This cap closes the hose end of a 50 mm air cylinder, feeds both chambers and cushions the stop, at 8 bar; 500 a year. Datum: centre of the barrel's 78 mm square end, x outward, y to the ports, z to the bands. Bore axis: z 7. The piston stops at x -14 on a 48×40×4 mm rubber ring; its 20 mm spigot reaches x 26 through a 28×20×6.5 mm seal. Four M8 screws, heads 13×24 mm, sit on a 61 mm square. The barrel's 12 mm air passage is at y 19.5, z -21.5. Needle: M8×1, 28 mm long, entering from +z at x 6, y -16. Two bands, the lower 19.7 mm wide with its top at z 36.5, the upper 19 mm wide, leave above z 30, over a 4 mm pin at x 6, below and above a 23.5×25×2 mm plate from x 10, top at z 38.2. M5 clamp threads: x 20, y ±17. Ports: two G1/4. O-rings: 44.5×3 mm on the plug, 13×1.5 mm round the air passage, 4×1.5 mm on the needle.

At 500 a year a die-casting tool does not pay, so the cap is milled from 6061-T6 and anodised. It is 36 mm thick. The screw heads sink 24.5 mm, which leaves 11.5 mm of metal under them.

A 49.85 mm plug centres the cap in the bore and carries an O-ring, the cushion seal's groove and a step for the rubber ring. Behind it, a 23 mm well ends 5 mm beyond the spigot's tip.

The upper port opens into the well. The lower one lies clear below it and meets a 10 mm drilling to the barrel's passage, so each chamber has its own port. Once the spigot shuts the well, trapped air leaves by a 3 mm hole, past the needle, and through a cross drilling back to the well. That drilling starts at the back face, where a pressed ball closes it.

On the band side a channel lets both bands out, and ledges carry the plate, so it squeezes the soft band by 0.3 mm and no more.

CAD program (CadQuery, mm):

```python
"""Feed cap."""

from math import radians, tan
import cadquery as cq

BORE = 50
SIDE = 78
HALF = SIDE / 2
CORNER = 5
BORE_Z = 7  # the bore lies high, so that the slot is short
EDGE, SMALL_EDGE = 0.5, 0.3  # broken edges and lead-ins
DRILL_POINT = 118
TAP_RUN = 3  # pitches by which a core hole is deeper than its thread
PITCH = {4: 0.7, 5: 0.8, 6: 1, 8: 1.25}
CORE = {4: 3.3, 5: 4.2, 6: 5, 8: 6.8}
CLEAR = {5: 5.5, 6: 6.6, 8: 9}
REAM_UNDER = 0.03  # holes that grip a pin or a ball
REAM_STOCK = 0.2  # by which a hole is drilled smaller before it is reamed
CAP_L = 36
CAP_SCREW_AT = 30.5
CAP_SCREW = 8
SLEEVE_D = 13
SLEEVE_L = 24
CAP_HEAD_D, CAP_HEAD_DEPTH = SLEEVE_D + 1, SLEEVE_L + 0.5
PLUG_D, PLUG_L, PLUG_LEAD = BORE - 0.15, 12, 1.5
PLUG_GROOVE_D, PLUG_GROOVE_W, PLUG_GROOVE_AT = 45, 3.6, 5
DAMPER_BORE = 40
DAMPER_STEP = 2
WELL_D, WELL_DEPTH = 23, 31  # takes the cushion spigot
CUSHION_GROOVE_D, CUSHION_GROOVE_W, CUSHION_GROOVE_AT = 28, 7, 6  # for a 20 x 28 cushion seal
PORT_D = 13.16
PORT_CORE = 11.8
PORT_THREAD = 13
PORT_SEAT_D, PORT_SEAT_DEPTH = 20, 1.5  # the spot face of ISO 1179-1
FEED_PORTS = [(24, 12.5, 30), (12, -14, 27)]  # x, z, depth: to the near chamber, to the transfer passage
TRANSFER_Y = 19.5
TRANSFER_Z = -21.5
TRANSFER_SEAT_D, TRANSFER_SEAT_DEPTH = 16.2, 1.15
TRANSFER_DRILL, TRANSFER_PAST = 10, 5  # the cap's drilling, which ends so far past its port's axis
CHANNEL_W, CHANNEL_Z = 20.5, 29.5  # the bands' way out through the cap
CHANNEL_RUN_OUT = 2  # onto the plug
LAND_W, LAND_Z = 8, 31.65  # carries the seal band's hollow underside
ANCHOR = 4
ANCHOR_X = 6
ANCHOR_DEPTH = 7
NEEDLE_X, NEEDLE_Y = 6, -16
NEEDLE_THREAD, NEEDLE_PITCH, NEEDLE_TAPPED = 8, 1, 12.5  # M8 x 1
NEEDLE_CORE_DEPTH = 14.5
NEEDLE_BORE, NEEDLE_BORE_DEPTH = 6.5, 25.5
SEAT_D, SEAT_DEPTH = 4, 34
BLEED_D, BLEED_Z = 3, 15.5  # from the chamber to the needle
BALL_D = 6
BALL_SEAT = 8
RETURN_D, RETURN_Z = 5.8, 6
RECESS_DEPTH = 0.8
COVER_Z = HALF - RECESS_DEPTH
CLAMP_SCREW = 5
CLAMP_SCREW_X = 20
CLAMP_SCREW_Y = 17
CLAMP_TAPPED = 12
PLATE_X = 10
PLATE_L = 23.5
PLATE_W = 25
PLATE_T = 2
LEDGE_PLAY, LEDGE_CORNER = 0.3, 2  # the plate's seat, on both sides of the cap's channel
BOTH = (1, -1)
CAP_SCREWS = [(y * CAP_SCREW_AT, z * CAP_SCREW_AT) for y in BOTH for z in BOTH]
X, Y, Z = cq.Vector(1, 0, 0), cq.Vector(0, 1, 0), cq.Vector(0, 0, 1)
FEED_RETURN = (cq.Vector(NEEDLE_X, -HALF, RETURN_Z), Y, HALF - WELL_D / 2 + 2)  # from the back into the well


def hole(body, at, way, d, depth, point=True, mouth=0):
    """Cuts a hole from at along way, with the drill's point or a flat floor, and a countersink of diameter mouth."""
    at = cq.Vector(at)
    body = body.cut(cq.Solid.makeCylinder(d / 2, depth, at, way))
    if mouth:
        body = body.cut(cq.Solid.makeCone(mouth / 2, d / 2, (mouth - d) / 2, at, way))
    if point:
        tip = d / 2 / tan(radians(DRILL_POINT / 2))
        body = body.cut(cq.Solid.makeCone(d / 2, 0, tip, at + way * depth, way))
    return body


def tapped(body, at, way, d, depth):
    """Cuts a blind metric thread, its core hole and its lead-in."""
    body = hole(body, at, way, CORE[d], depth + TAP_RUN * PITCH[d])
    return hole(body, at, way, d, depth, point=False, mouth=d + EDGE)


def plug_outline():
    """The plug's outside as (x, radius), from its tip to the cap."""
    shoulder, r = DAMPER_STEP - PLUG_L, PLUG_D / 2
    groove_start = -PLUG_GROOVE_AT - PLUG_GROOVE_W / 2
    groove_end = -PLUG_GROOVE_AT + PLUG_GROOVE_W / 2
    return [(-PLUG_L, DAMPER_BORE / 2 - 0.3), (0.3 - PLUG_L, DAMPER_BORE / 2), (shoulder, DAMPER_BORE / 2),
            (shoulder, r - PLUG_LEAD * tan(radians(20))), (shoulder + PLUG_LEAD, r),
            (groove_start, r), (groove_start, PLUG_GROOVE_D / 2),
            (groove_end, PLUG_GROOVE_D / 2), (groove_end, r), (0, r)]


def cap_body(front, ports):
    """What both caps have in common; front is the sign of y on the side of the ports."""
    cap = (
        cq.Workplane("YZ")
        .rect(SIDE, SIDE)
        .extrude(CAP_L)
        .edges("|X")
        .fillet(CORNER)
        .faces("|X")
        .edges()
        .chamfer(EDGE)
    )
    # Plug, with the grooves of its O-ring and of the cushion seal
    plug = (
        cq.Workplane("XY", origin=(0, 0, BORE_Z))
        .polyline([(-PLUG_L, 0), *plug_outline(), (0, 0)])
        .close()
        .revolve(360, (0, 0, 0), (1, 0, 0))
    )
    cap = cap.union(plug)
    cap = hole(cap, (-PLUG_L, 0, BORE_Z), X, WELL_D, PLUG_L + WELL_DEPTH, point=False, mouth=WELL_D + 2 * EDGE)
    cap = hole(cap, (-CUSHION_GROOVE_AT - CUSHION_GROOVE_W / 2, 0, BORE_Z), X, CUSHION_GROOVE_D, CUSHION_GROOVE_W, point=False)
    for y, z in CAP_SCREWS:
        cap = hole(cap, (CAP_L, y, z), -X, CAP_HEAD_D, CAP_HEAD_DEPTH, point=False)
        cap = hole(cap, (CAP_L, y, z), -X, CLEAR[CAP_SCREW], CAP_L, point=False)
    # Channel for the bands, the clamp plate's ledges, the anchor pin's hole and the clamp's threads
    for floor, width, places in ((LAND_Z, CHANNEL_W, [0]), (CHANNEL_Z, (CHANNEL_W - LAND_W) / 2, [side * (CHANNEL_W + LAND_W) / 4 for side in BOTH])):
        for y in places:
            channel = (
                cq.Workplane("XY", origin=(CAP_L - CHANNEL_RUN_OUT, y, floor))
                .rect(2 * CAP_L, width)
                .extrude(HALF - floor)
                .edges("|Z")
                .fillet(CHANNEL_RUN_OUT)
            )
            cap = cap.cut(channel)
    ledges = (
        cq.Workplane("XY", origin=(PLATE_X + PLATE_L / 2, 0, COVER_Z - PLATE_T))
        .rect(PLATE_L + LEDGE_PLAY, PLATE_W + LEDGE_PLAY)
        .extrude(PLATE_T + RECESS_DEPTH)
        .edges("|Z")
        .fillet(LEDGE_CORNER)
    )
    cap = cap.cut(ledges)
    cap = hole(cap, (ANCHOR_X, 0, LAND_Z), -Z, ANCHOR - REAM_STOCK, ANCHOR_DEPTH + 1)
    cap = hole(cap, (ANCHOR_X, 0, LAND_Z), -Z, ANCHOR - REAM_UNDER, ANCHOR_DEPTH, point=False, mouth=ANCHOR + EDGE)
    for side in BOTH:
        cap = tapped(cap, (CLAMP_SCREW_X, side * CLAMP_SCREW_Y, HALF), -Z, CLAMP_SCREW, CLAMP_TAPPED)
    # Needle bore, seat and bleed hole
    top = (NEEDLE_X, NEEDLE_Y, HALF)
    cap = hole(cap, top, -Z, SEAT_D, SEAT_DEPTH)
    cap = hole(cap, top, -Z, NEEDLE_BORE, NEEDLE_BORE_DEPTH)
    cap = hole(cap, top, -Z, NEEDLE_THREAD - NEEDLE_PITCH, NEEDLE_CORE_DEPTH)
    cap = hole(cap, top, -Z, NEEDLE_THREAD, NEEDLE_TAPPED, point=False, mouth=NEEDLE_THREAD + EDGE)
    cap = hole(cap, (-PLUG_L, NEEDLE_Y, BLEED_Z), X, BLEED_D, PLUG_L + NEEDLE_X)
    # Ports G1/4
    inward = Y * -front
    for x, z, depth in ports:
        at = (x, front * HALF, z)
        cap = hole(cap, at, inward, PORT_CORE, depth)
        cap = hole(cap, (x, front * (HALF - PORT_SEAT_DEPTH), z), inward, PORT_D, PORT_THREAD, point=False, mouth=PORT_D + EDGE)
        cap = hole(cap, at, inward, PORT_SEAT_D, PORT_SEAT_DEPTH, point=False, mouth=PORT_SEAT_D + SMALL_EDGE)
    # Drilling from the low port to the barrel's transfer passage
    at = (0, front * TRANSFER_Y, TRANSFER_Z)
    cap = hole(cap, at, X, TRANSFER_DRILL, ports[-1][0] + TRANSFER_PAST)
    return hole(cap, at, X, TRANSFER_SEAT_D, TRANSFER_SEAT_DEPTH, point=False)


def return_drilling(body, at, way, depth):
    body = hole(body, at, way, RETURN_D, depth)
    return hole(body, at, way, BALL_D - REAM_UNDER, BALL_SEAT, point=False, mouth=BALL_D + 2 * EDGE)


result = return_drilling(cap_body(1, FEED_PORTS), *FEED_RETURN)
```
